The front feet of a 260 g walking toy slide on hard floors unless something grips. This part gives the grip. Each robot has two, so 60,000 a year are needed at the lowest price.

Datum: the foot bolt's axis; mm, x rearward, h up along the leg.
- The leg ends in a flat outer face with a round tip of radius 4.9 about the bolt. A rib starts 9 above the bolt.
- An M2.5 bolt, head 5 across, clamps the shoe on that face. Up to 4 of bolt length is free for it.
- The leg swings from 5° forward to 18° rearward. The hard tip must not touch the floor anywhere in that swing.
- In walking the foot carries about 1.3 N, and 15 N if a child leans on the robot.
- The same piece should fit left and right.

Grip at a low price points to a flat piece of natural rubber, die cut from 3 mm sheet. It needs no mould, and with both faces alike it fits either side.

The outline decides what touches the floor. Its lowest corner lies at x -3, h -7.3, rounded to 1.5 mm. Through the whole swing this corner stays lowest, about 2 mm below the leg's round tip, so the floor only ever meets rubber. The other lower corners are rounded to 5 mm.

Above the bolt the shoe reaches to 8 mm and stops 1 mm short of the rib, so it lies flat. Its long upper part rests against the leg. The 3 mm hole passes the M2.5 bolt, and the 5 mm head still covers it and clamps the rubber.

CAD program (FreeCAD, mm):

```python
"""Shoe."""

import FreeCAD as App
import Part
from FreeCAD import Vector

SHOE_T, SHOE_HOLE_D = 3, 3  # the smallest hole that the die cuts
SHOE_OUTLINE = [(-6.2, 8, 1), (-6.8, -2.5, 5), (-3, -7.3, 1.5), (3.6, -5.6, 5), (6, -2, 5), (5, 8, 1)]  # x, height, radius

corners = [Vector(x, z, 0) for x, z, radius in SHOE_OUTLINE]
outline = Part.Face(Part.makePolygon(corners + corners[:1]))
shoe = outline.extrude(Vector(0, 0, SHOE_T))
for x, z, radius in SHOE_OUTLINE:
    middle = Vector(x, z, SHOE_T / 2)
    shoe = shoe.makeFillet(radius, [e for e in shoe.Edges if e.CenterOfMass.distanceToPoint(middle) < 0.001])
shoe = shoe.cut(Part.makeCylinder(SHOE_HOLE_D / 2, SHOE_T))

result = shoe
Part.show(result)
```
